The rod carries a tool out of an air cylinder and keeps it from turning. Distances run forward from the piston's front face, with the rod retracted.

1. Piston: aluminium, 6.5 long, with a 5 mm hole; the hole's rear end is countersunk at 90 degrees to 8 mm. Nothing may stand out behind it. The joint is permanent.
2. Bushing, from 20.7 to 27.7: hole 8 mm round, 6 across two flats, 0.5 corner radii. Turning at most 1 degree each way.
3. Rubber seal ahead of it: free opening 7.5 x 5.5 mm. The rod enters it tip first.
4. Cover's front at 34.5; the tip stands clear of it, but below 40.
5. Tool: M4 stud, 8 mm engaged, tightened against a 6 mm spanner.
6. Loads: 201 N of thrust, 4 N sideways at the tip, and about 2.5 kN of pull on the piston joint at the front stop (estimate).
7. Damp workshop air. 10,000 a year.

Damp air and a rubbing seal point to stainless 304, turned at both ends, milled for the flats, then ground and polished.

The section is the bushing's hole less 0.05 mm: 7.95 mm round and 5.95 across the flats. That gives about 0.6 degrees of turn each way, and the spanner fits. The edges are rounded so that the seal can follow them.

The tip lies 36.5 mm ahead of the piston's face, 2 mm clear of the cover. It tapers to 7.0 x 5.35 mm, smaller all round than the seal's opening. The M4 hole has 8 mm of full thread and is drilled 11 mm deep.

At the rear a 5.025 mm stub is pressed into the piston up to the rod's shoulder and riveted out to 7 mm in the countersink, 0.5 mm below the piston's face. At the front stop the stub bears 2500/19.8 = 126 MPa, below the steel's yield of about 205 MPa. The riveted head is the weakest section: it shears round the stub over π x 5.025 x 0.99 = 15.6 mm², at 2500/15.6 = 160 MPa if the press fit carries nothing. Soft 304 would yield there at about 0.58 x 205 = 119 MPa, but riveting squeezes 1.43 mm of stub into 0.99 mm, about 30% of cold work. A third of that already lifts the yield to about 400 MPa, or 0.58 x 400 = 232 MPa in shear, so the head holds.

The part in CadQuery (millimetres):

```python
"""Piston rod. Tip at z = 0. stub_end: the outline of the stub's end, if it isn't riveted yet."""

import math
import cadquery as cq

STROKE = 20
STROKE_SPARE = 0.2  # the stroke is sold as 20 +1/0, so it may never come out short
BODY_LENGTH = 23.5 + STROKE
LEAD_IN = 0.3
RAMP = 30  # degrees of every lead-in that a seal passes
COVER_T = 5
SPIGOT_LENGTH = 7.8
REAR_WALL = 4
ROD_D, ROD_FLATS = 8, 6  # a 6 mm spanner fits the flats
ROD_PLAY = 0.05  # about 0.6 degrees of twist each way
ROD_BLEND = 0.5
ROD_OUT = 3.5  # retracted, from the face of the cover's plate; the cover's boss reaches 1.5 further forward
ROD_TIP_D = 7
ROD_THREAD_D, ROD_THREAD_PITCH, ROD_THREAD_DEPTH = 4, 0.7, 8  # M4 x 0.7 for the tool
ROD_TAP_LEAD = 2 * ROD_THREAD_PITCH
ROD_DRILL_DEPTH = 11
ROD_MOUTH_D = 4.6
DRILL_POINT = 140
STUB_D, STUB_GRIP = 5, 0.025
RIVET_D, RIVET_SUNK = 7, 0.5
RAMP_RUN = 1 / math.tan(math.radians(RAMP))
SPIGOT_END_AT = COVER_T + SPIGOT_LENGTH
TRAVEL = STROKE + STROKE_SPARE
PISTON_AT = SPIGOT_END_AT + TRAVEL
FLOOR_AT = BODY_LENGTH - REAR_WALL
PISTON_LENGTH = FLOOR_AT - PISTON_AT
ROD_LENGTH = ROD_OUT + PISTON_AT
STUB_LENGTH = PISTON_LENGTH - RIVET_SUNK
ROD_TAP_DRILL = ROD_THREAD_D - ROD_THREAD_PITCH
ROD_TAP_DEPTH = ROD_THREAD_DEPTH + ROD_TAP_LEAD


def two_flats(length, grow=0.0):
    """A bar of the rod's nominal section, grown all round."""
    bar = cq.Workplane("XY").circle(ROD_D / 2 + grow).extrude(length)
    flats = cq.Workplane("XY").rect(ROD_FLATS + 2 * grow, 2 * ROD_D).extrude(length)
    return bar.intersect(flats).edges("|Z").fillet(ROD_BLEND + grow)


def half_section(*points):
    """A section to revolve about Z, from (diameter, z) points."""
    return cq.Workplane("XZ").polyline([(d / 2, z) for d, z in points]).close()


def rivet_outline():
    """(diameter, z) of the stub's head as it is riveted into the piston."""
    stub, end = STUB_D + STUB_GRIP, ROD_LENGTH + STUB_LENGTH
    return [(stub, end - (RIVET_D - stub) / 2), (RIVET_D, end)]


stub_end = None

stub_end = stub_end or rivet_outline()
flat = (ROD_FLATS - ROD_PLAY) / 2
point = ROD_TAP_DRILL / 2 / math.tan(math.radians(DRILL_POINT / 2))

rod = two_flats(ROD_LENGTH, -ROD_PLAY / 2)

# Tapered tip, smaller all round than the seal's free lip
taper = half_section((ROD_TIP_D, 0), (ROD_D, 0), (ROD_D, (ROD_D - ROD_TIP_D) / 2 * RAMP_RUN)).revolve()
ramp = (
    cq.Workplane("XZ")
    .polyline([(flat - LEAD_IN, 0), (flat, 0), (flat, LEAD_IN * RAMP_RUN)])
    .close()
    .extrude(ROD_D / 2, both=True)
)
rod = rod.cut(taper).cut(ramp).cut(ramp.mirror("YZ"))

# Stub for the piston
stub = half_section((0, ROD_LENGTH), (STUB_D + STUB_GRIP, ROD_LENGTH), *stub_end, (0, stub_end[-1][1])).revolve()
rod = rod.union(stub)

# Tapped hole for the tool
rod = rod.faces("<Z").workplane(origin=(0, 0, 0)).cskHole(ROD_THREAD_D, ROD_MOUTH_D, 90, depth=ROD_TAP_DEPTH)
drilled = half_section(
    (0, 0), (ROD_TAP_DRILL, 0), (ROD_TAP_DRILL, ROD_DRILL_DEPTH), (0, ROD_DRILL_DEPTH + point)
).revolve()
rod = rod.cut(drilled)

result = rod
```
